This part carries the weapon motor of a 200 g combat robot and passes its hits into the hull. Datum: the motor's axis in its mounting face; x back, y up, w away from the motor.

The motor has M3 threads, 3 deep, at y ±9.5 and at x ±8. Its bell is 28 across. Keep the face's centre open to 7 mm.

The hull has an upright slot, w −0.2 to 5.2, with its floor at y −21.7. It opens forward through a wedge face that passes x −3.9, y −21.5 and leans back 22.5°. Behind lies a pit, x 8.4 to 24.2, w to 21.6, seat at y −26.1, open from above; its corner with the slot is rounded to 1.5. Beyond w 5.4 a lid closes it at y −3.1, from w 8.6 to 10.2 at −5.9. An M3 nut sits under the seat at x 17.5, w 17.4. A 2.8 hole enters the wedge at x −1.8, y −16.5, w 12.4, running back and 22.5° down. For the head and key of a motor screw, a groove of radius 3.7 about x 0, y −8.9 runs through the wedge from the slot to w 29.4; as far as w 8.4 it is open above, 6.3 wide.

Worst hit: 250 N, back and down, 27.2 from the axis at w −20.3. Motor and part must lift out together. Two a year.

The hit acts 20.3 mm off the motor face, so it bends the part sideways by 250 × 0.0203 = 5.1 N m as well as pushing it. I print it solid in PETG, lying on the motor face, so that the plate's bending stress runs along the layers. A plastic mount also gives, which keeps the hit force down.

The slot leaves room for a 5 mm plate with 0.2 each side. Its round nose, radius 16.5, covers the motor's bell. Below the lid the plate thickens into a buttress with a hollow flank of radius 24, standing on a flange 15.6 × 21.4 and 7.5 thick. A 1.5 fillet eases the buttress's front corner.

An M3 bolt holds the flange down. A threaded insert takes an M2.5 screw through the wedge, which draws the flange against the pit's front wall. The motor hangs on its upright screw pair, on washers let in flush. The plate has no spare pair: holes at x ±7 would miss the motor's threads at x ±8 by 1 mm, and at x 8 a screw's head would foul the lid.

I estimate about 50 MPa in the plate, PETG's yield, and local yielding at a hole's edge and at the fillet, so this is a wear part.

CAD program (FreeCAD, mm):

```python
"""Bracket. Origin on the weapon's axis in the motor's seat; x to the rear, y up. With motor and bar on it, it drops into the chassis from above.
The constants and helpers that place things use the chassis's own measure: x to the rear and y to the right from the middle of its front lip, z up from its underside."""

import FreeCAD as App
import Part
from FreeCAD import Vector
from math import acos, atan2, cos, degrees, radians, sin, sqrt, tan

HEIGHT = 30
KNEE_X, KNEE_Z = 6.4, 4.4  # where the lip meets the wedge
LEAN = 22.5  # of the wedge, from upright
PLAY = 0.2  # between printed pieces
LEAD_IN = 0.4
SPIN_X, SPIN_Z = 13, 32.5
BAR_Y = 2
MOTOR_H = 18.6
MOTOR_HOLES = (16, 19)
MOTOR_Y = BAR_Y - MOTOR_H
BRACKET_T, NOSE_R, BRACKET_END, BRACKET_FOOT = 5, 16.5, 37, 11
CHIN_ANGLE, CHIN_R = 235, 22  # the hollow between nose and wedge
RELIEF_D = 8
FOOT_Y = -29
FOOT_Z = 16
FOOT_SINK = 0.4
FOOT_INSERT, FOOT_L = 11.8, 16  # how deep the M2.5 screw's insert lies behind the wedge, and the screw's length
FLANGE_X, FLANGE_END, FLANGE_Z, FLANGE_T = 21.4, -38, 6.4, 7.5  # the flange that the bracket stands on
BUTTRESS_TOP, BUTTRESS_END = 29.4, -33  # the plate thickens from under the lid down to the flange
BUTTRESS_R, BUTTRESS_ROOT = 24, 1.5  # its hollow flank runs out into the plate, and its front has a fillet
HOLD_AT = (30.5, -34)
M3_CLEAR = 3.3
M25_INSERT = 3.5
M3_WASHER = (3.2, 7, 0.5)
INSERT_LEAD = 0.3
WEDGE_OUT = Vector(-cos(radians(LEAN)), 0, sin(radians(LEAN)))


def wedge_x(z, depth=0):
    """The wedge's face at height z, or the plane that lies depth behind it."""
    return KNEE_X + (z - KNEE_Z) * tan(radians(LEAN)) + depth / cos(radians(LEAN))


def on_wedge(y, z, depth=0):
    return Vector(wedge_x(z), y, z) - WEDGE_OUT * depth


def radius_arc(start, end, radius, normal):
    """The short arc from start to end that bulges to the left, seen against the normal."""
    half = (end - start) * 0.5
    sagitta = radius - sqrt(radius**2 - half.Length**2)
    middle = start + half + normal.cross(half).normalize() * sagitta
    return Part.Arc(start, middle, end).toShape()


def cove(corner, radius):
    """The section of a fillet that fills the corner between -x and +z."""
    start, end = corner - Vector(radius, 0, 0), corner + Vector(0, 0, radius)
    middle = corner + Vector(-1, 0, 1) * (radius * (1 - sqrt(0.5)))
    arc = Part.Arc(start, middle, end).toShape()
    return Part.Face(Part.Wire([arc, *Part.makePolygon([end, corner, start]).Edges]))


at = lambda x, z: Vector(x - SPIN_X, z - SPIN_Z, 0)
rim = lambda angle: Vector(NOSE_R * cos(radians(angle)), NOSE_R * sin(radians(angle)), 0)
seat = App.Placement(Vector(SPIN_X, MOTOR_Y, SPIN_Z), App.Rotation(Vector(1, 0, 0), 90)).inverse()
tail, toe = at(BRACKET_END, HEIGHT + 0.4), at(wedge_x(BRACKET_FOOT), BRACKET_FOOT)
tangent = degrees(atan2(tail.y, tail.x) + acos(NOSE_R / tail.Length))
long, reach, top = BRACKET_END - FLANGE_X, MOTOR_Y - FLANGE_END, FLANGE_Z + FLANGE_T

nose = Part.Arc(rim(tangent), rim(150), rim(CHIN_ANGLE)).toShape()
chin = radius_arc(rim(CHIN_ANGLE), toe, CHIN_R, Vector(0, 0, 1))
sides = Part.makePolygon([
    toe, at(FLANGE_X, BRACKET_FOOT), at(FLANGE_X, FLANGE_Z), at(BRACKET_END, FLANGE_Z), tail, rim(tangent),
])
plate = Part.Face(Part.Wire([nose, chin, *sides.Edges])).extrude(Vector(0, 0, BRACKET_T))

# Flange and buttress
corner = at(FLANGE_X, FLANGE_Z)
flange = Part.makeBox(long, FLANGE_T, reach, corner)
buttress = Part.makeBox(long, BUTTRESS_TOP - FLANGE_Z, MOTOR_Y - BUTTRESS_END, corner)
root = cove(at(FLANGE_X, BUTTRESS_TOP) + Vector(0, 0, BRACKET_T), BUTTRESS_ROOT)
root = root.extrude(Vector(0, BRACKET_FOOT - BUTTRESS_TOP, 0))
tip = Vector(0, BUTTRESS_TOP - SPIN_Z, BRACKET_T)
heel = Vector(0, top - SPIN_Z, MOTOR_Y - BUTTRESS_END)
flank = radius_arc(tip, heel, BUTTRESS_R, Vector(1, 0, 0))
hollow = Part.Face(Part.Wire([flank, *Part.makePolygon([heel, Vector(0, tip.y, heel.z), tip]).Edges]))
hollow = hollow.extrude(Vector(BRACKET_END - SPIN_X, 0, 0))
buttress = buttress.fuse(root).cut(hollow)

bracket = plate.fuse([flange, buttress]).removeSplitter()
bracket = bracket.makeChamfer(LEAD_IN, [e for e in bracket.Edges if abs(e.CenterOfMass.y - corner.y) < 1e-3])

foot = seat.multVec(on_wedge(FOOT_Y, FOOT_Z, FOOT_INSERT))
out = seat.Rotation.multVec(WEDGE_OUT)
hold = seat.multVec(Vector(*HOLD_AT, top))
up = Vector(0, 1, 0)
holes = [
    Part.makeCylinder(M25_INSERT / 2, FOOT_L + FOOT_SINK + 1 - FOOT_INSERT, foot, -out),
    Part.makeCylinder(M25_INSERT / 2 + INSERT_LEAD, M25_INSERT, foot + out * M25_INSERT, -out),
    Part.makeCylinder(M3_CLEAR / 2, FLANGE_T, hold, -up),
    Part.makeCylinder(M3_WASHER[1] / 2 + PLAY, HEIGHT, hold, up),
]
# Motor's seat: relief for the shaft, and its upright pair of M3 holes with their washers let in
holes.append(Part.makeCylinder(RELIEF_D / 2, BRACKET_T))
for y in (-MOTOR_HOLES[1] / 2, MOTOR_HOLES[1] / 2):
    holes.append(Part.makeCylinder(M3_CLEAR / 2, BRACKET_T, Vector(0, y, 0)))
    holes.append(Part.makeCylinder((M3_WASHER[1] + PLAY) / 2, M3_WASHER[2], Vector(0, y, BRACKET_T - M3_WASHER[2])))
for hole in holes:
    bracket = bracket.cut(hole)

result = bracket.removeSplitter()
Part.show(result)
```
